Four upright posts guide a lifting frame that carries 600 kg racks. Please design the post; the yearly need is 2,000.

Heights count from the milled seat on the steel base, which is 5.5 thick there, has a 16 mm hole and can be reached from below. A bronze bush in the frame, 20 in the bore, slides on the post. It spans 109.5 to 137.5 when lowered and rises by 60. The lift screws position the frame, so the post must not fight them.

The post also carries the hard stops, 1 mm beyond each end of travel. Each acts through a 3 mm rubber ring, 30 outside and 20 inside. The frame is lowered over the post at assembly. Hard stops push sideways with up to 380 N on one post. A turning plate passes 218 above the seat.

The lower stop fixes the main step. The bush ends at 109.5; less 1 of overrun and 3 of rubber, a shoulder belongs at 105.5. Below it the post is 30 thick, which gives the ring its seat and makes a stiff foot. The upper stop puts the post's end at 201.5, where a collar screwed on with an M6 holds the second ring. It goes on after the frame and stays below the plate.

With the frame raised, 380 N acts 78 above the shoulder: 30 N·m, or 38 MPa in the journal. C45 is ample. I turn it, grind the journal and the pilot between centres so that they share one axis, and hard-chrome it against wear.

The journal is 19.88, so the bush has 0.12 of play and the screws keep the say over position. A 5 mm pilot enters the base, and an M8 from below pulls the foot onto its seat. Under its head goes a large washer, 24 across, because the 13 mm head alone would slip into the 16 mm hole.

CAD program (CadQuery, mm):

```python
"""Guide post."""

import cadquery as cq

PITCH = {3: 0.5, 4: 0.7, 5: 0.8, 6: 1, 8: 1.25}
STROKE = 60
OVERRUN = 1
BASE_Z = 36
BASE_T = 6
SPOT_DEPTH = 0.5
BASE_TOP = BASE_Z + BASE_T
SPOT_Z = BASE_TOP - SPOT_DEPTH  # the posts stand on faces that are milled after welding
NUT_Z = 144
NUT_FLANGE_T = 10
POST_D = 20
POST_FOOT_D = 30
POST_PILOT_D = 16
POST_PLAY = 0.12
GUIDE_L = 25
GUIDE_FLANGE = (32, 3)
BUFFER_T = 3
BOSS_Z = NUT_Z + NUT_FLANGE_T
POST_SHOULDER_Z = BOSS_Z - GUIDE_FLANGE[1] - OVERRUN - BUFFER_T
POST_TOP = BOSS_Z + GUIDE_L + STROKE + OVERRUN + BUFFER_T


def turned(profile):
    """The solid of a (diameter, z) profile about z."""
    return (
        cq.Workplane("XZ")
        .polyline([(d / 2, z) for d, z in profile])
        .close()
        .revolve(360, (0, 0, 0), (0, 1, 0))
    )


def drill_depth(size, depth):
    """How deep the tap drill's full diameter goes under a blind thread."""
    return depth + 3 * PITCH[size]


def blind_thread(size, depth):
    """A tapped hole down from the origin, with the tap drill's lead and point."""
    core, deep = size - PITCH[size], drill_depth(size, depth)
    return turned([(0, 0), (size, 0), (size, -depth), (core, -depth), (core, -deep), (0, -deep - 0.3 * core)])


POST_STEP, POST_H, POST_PILOT_L = POST_SHOULDER_Z - SPOT_Z, POST_TOP - SPOT_Z, BASE_T - SPOT_DEPTH - 0.5
POST_PROFILE = [(0, -POST_PILOT_L), (POST_PILOT_D - 1, -POST_PILOT_L), (POST_PILOT_D - 0.02, 0.5 - POST_PILOT_L), (POST_PILOT_D - 0.02, 0), (POST_FOOT_D, 0), (POST_FOOT_D, POST_STEP),
                (POST_D - POST_PLAY, POST_STEP), (POST_D - POST_PLAY, POST_H - 1.5), (POST_D - 1.5, POST_H), (0, POST_H)]

result = (
    turned(POST_PROFILE)
    .cut(blind_thread(8, 18).rotate((0, 0, 0), (1, 0, 0), 180).translate((0, 0, -POST_PILOT_L)))
    .cut(blind_thread(6, 14).translate((0, 0, POST_H)))
)
```
